- Half of a hand-held three-pole connector, 240 V 30 A, that a technician plugs up into a receptacle.
- Datum: middle of the receptacle's mouth, on the pins' plane; y inward, z toward this half.
- Receptacle: 30.4 wide, 18 deep, 11 high on this side. A slot in its lid, 3.6 wide at x = 0 and 16 long from the mouth, exists on this side only. Side walls reach x = ±17.1; the catches on them reach x = ±18.1, from y = 4 to 8.
- Pins at x = -10, 0, 10 (earth): collars 5.6 across, y = 14.4 to 15.9; barrels 4.8 across, down to y = 2. Each slides in with about 10 N.
- Lead: jacket 12 mm, cores 4.8 mm.
- Mating half: ridges 1.1 thick and 2 high at x = ±5; threads for 2.9 mm screws at (±11.2, -24).
- Released with two fingers, no tool.
- 4,000 a year.

The connector must hold its pins, fit one way round and let go under two fingers. Flame-retardant PA6 without glass suits this, because the side latches have to flex.

Three pockets take the pins. A rib under each collar bears the push of plugging in, and the end wall bears the pull. Grooves 2.3 mm deep take the mating half's ridges, which add about 4 mm to the 3.8 mm surface path between poles.

Each latch is a 2 mm arm that rocks on a web at y = -3. Squeezing the tails swings the barbs off the catches, which they overlap by about 0.8 mm.

A key, 3 mm wide and 1.5 mm high, enters the lid's slot, so that the connector can't go in upside down. The jacket lies in an 11 mm bore and is squeezed by 1 mm.

Pockets, grooves and mouths all open at the parting face, so the mould needs no slides. The ribs under the collars narrow toward that face while the pockets widen, so ribs only as long as the pockets are wide would leave slits of up to 0.09 mm beside them, too thin for any mould steel. Each rib is therefore 0.2 mm longer at either end, and still runs 0.11 mm into the pocket's wall at the parting face.

CAD program (CadQuery, mm):

```python
"""Connector cover. Its key lets the connector in only with earth on the right."""

from math import radians, tan
import cadquery as cq

SIDES = (1, -1)
DRAFT = 1
RIB_DRAFT = 0.6
CLEAR = {2.9: 3.2, 3.5: 4, 4: 4.5, 4.2: 4.6, 5: 5.5, 6: 6.6}
BLOCK_PITCH = 10
BLOCK_WALL = 2
BAR_Z = 9.2
BAR_T = 2
SOCKET_L = 18
SOCKET_HALF = 15.2
SOCKET_PLAY = 0.3
SOCKET_CATCH = (4, 8, 1)
PRONG_D = 3.6
PRONG_COLLAR = (5.6, 1.5)
PRONG_ROOT = 15.9
PRONG_TAIL = 2
CRIMP_D = 4.8
PRONG_Z = BAR_Z + BAR_T + PRONG_D / 2
LID_Z = 2 * PRONG_Z - BLOCK_WALL
CONNECTOR_HALF, CONNECTOR_H, CONNECTOR_L, CONNECTOR_WALL = SOCKET_HALF - SOCKET_PLAY, (LID_Z - BLOCK_WALL) / 2 - SOCKET_PLAY, 38, 1.6
CONNECTOR_GRIP, CONNECTOR_KEY = -24, (3, 15)  # key: wide and long
CONNECTOR_SCREWS, WAYS = [(s * 11.2, CONNECTOR_GRIP) for s in SIDES], [(1 - k) * BLOCK_PITCH for k in range(3)]
ROCKER_GAP, ROCKER_T, ROCKER_H, ROCKER_WEB, ROCKER_TAIL = 3.6, 2, 4, -3, -15  # side latches
BARRIER_T, BARRIER_H = 1.1, 2  # tongue and groove between the connector's poles: 8 of creepage across the joint
LEAD_D = 12
CRIMP_L = 10
CORE_D = 4.8
CORD_BITE = 1


def lean(length, angle=DRAFT):
    return length * tan(radians(angle))


def rounds(xs, y0, y1, d):
    """Cylinders along y, on the joint, from y0 down to y1."""
    return cq.Workplane("XZ", origin=(0, y0, 0)).pushPoints([(x, 0) for x in xs]).circle(d / 2).extrude(y0 - y1)


def bosses(places, r0, r1, height):
    """Drafted bosses or cored holes, standing on the joint."""
    cone = cq.Solid.makeCone(r0, r1, height)
    return cq.Workplane("XY").pushPoints(places).eachpoint(lambda loc: cone.moved(loc))


def ribs(places, length, width, root, tip, draft=RIB_DRAFT):
    """Drafted rectangles centred on places, length by width at the root, narrowing toward the tip."""
    return (
        cq.Workplane("XY", origin=(0, 0, root))
        .pushPoints(places)
        .rect(length, width)
        .extrude(tip - root, taper=draft)
    )


def connector_outline(inset):
    side = [(CONNECTOR_HALF, SOCKET_L - SOCKET_PLAY), (CONNECTOR_HALF, CONNECTOR_GRIP - 4), (LEAD_D / 2 + 5, -CONNECTOR_L)]
    r = 2.2
    return (
        cq.Workplane("XY")
        .polyline([(-x, y) for x, y in side] + side[::-1])
        .close()
        .offset2D(-r)
        .offset2D(r - inset)
    )


def connector_half():
    """Three pockets for the pins, a room for the cores, and half of each rocking side latch."""
    wall, roof, pocket = CONNECTOR_WALL, CONNECTOR_H - BLOCK_WALL, PRONG_COLLAR[0] / 2 + 0.3
    inner, outer, hook, barb = CONNECTOR_HALF + ROCKER_GAP, CONNECTOR_HALF + ROCKER_GAP + ROCKER_T, SOCKET_CATCH[1], SOCKET_HALF + BLOCK_WALL + 0.1
    rocker = [(inner, ROCKER_TAIL), (outer, ROCKER_TAIL), (outer, hook + 3.5), (inner, hook + 3.5), (barb, hook + 0.6), (barb, hook), (inner, hook)]

    half = connector_outline(0).extrude(CONNECTOR_H, taper=DRAFT).faces(">Z").edges().fillet(1.5)
    room = (
        cq.Sketch()
        .face(connector_outline(wall).val())
        .push([(0, (30 - wall) / 2)])
        .rect(40, 30 + wall, mode="s")
    )
    half = half.cut(cq.Workplane("XY").placeSketch(room).extrude(roof, taper=DRAFT))

    half = half.cut(ribs([(x, PRONG_ROOT / 2) for x in WAYS], 2 * pocket, PRONG_ROOT + 0.2, 0, roof))
    collar_y = PRONG_ROOT - PRONG_COLLAR[1] - 0.7
    half = half.union(ribs([(x, collar_y) for x in WAYS], 2 * (pocket + 0.2), 1.4, roof, 0))  # bears the pin's collar; runs into the pocket's walls, so that no slit stays

    latch = cq.Workplane("XY").polyline(rocker).close().extrude(ROCKER_H, taper=RIB_DRAFT)
    web = (CONNECTOR_HALF - 1, inner + 1)
    latch = latch.union(ribs([(sum(web) / 2, ROCKER_WEB)], web[1] - web[0], wall, 0, ROCKER_H))
    half = half.union(latch).union(latch.mirror("YZ"))

    half = half.union(ribs([(0, CONNECTOR_GRIP)], CONNECTOR_SCREWS[0][0] - CONNECTOR_SCREWS[1][0], wall, roof, 0))
    half = half.union(bosses(CONNECTOR_SCREWS, 5.8 / 2, 5.8 / 2 + lean(roof, RIB_DRAFT), roof))

    # Seats for the pins and their barrels, holes for the cores, and the grip of the lead's jacket
    return (
        half.cut(rounds(WAYS, 50, PRONG_ROOT, PRONG_D + 0.1))
        .cut(rounds(WAYS, PRONG_ROOT, PRONG_TAIL + CRIMP_L, CRIMP_D + 0.1))
        .cut(rounds(WAYS, 1, -4, CORE_D + 0.1))
        .cut(rounds([0], CONNECTOR_GRIP + 2, -70, LEAD_D - CORD_BITE))
    )


def barriers(grow, z0, z1):
    y0, y1 = -CONNECTOR_WALL - 2 * grow, SOCKET_L - SOCKET_PLAY + 2 * grow
    places = [(s * BLOCK_PITCH / 2, (y0 + y1) / 2) for s in SIDES]
    return ribs(places, BARRIER_T + 2 * grow, y1 - y0, z0, z1, DRAFT)


wide, long = CONNECTOR_KEY
key = (
    cq.Workplane("XY", origin=(0, long / 2, CONNECTOR_H))
    .placeSketch(cq.Sketch().rect(wide, long).vertices().fillet(1))
    .extrude(1.5, taper=DRAFT)
)
screw_r = (CLEAR[2.9] - 0.1) / 2

result = (
    connector_half()
    .cut(barriers(0.15, 0, BARRIER_H + 0.3))
    .union(key)
    .cut(bosses(CONNECTOR_SCREWS, screw_r + lean(CONNECTOR_H, RIB_DRAFT), screw_r, CONNECTOR_H))
)
```
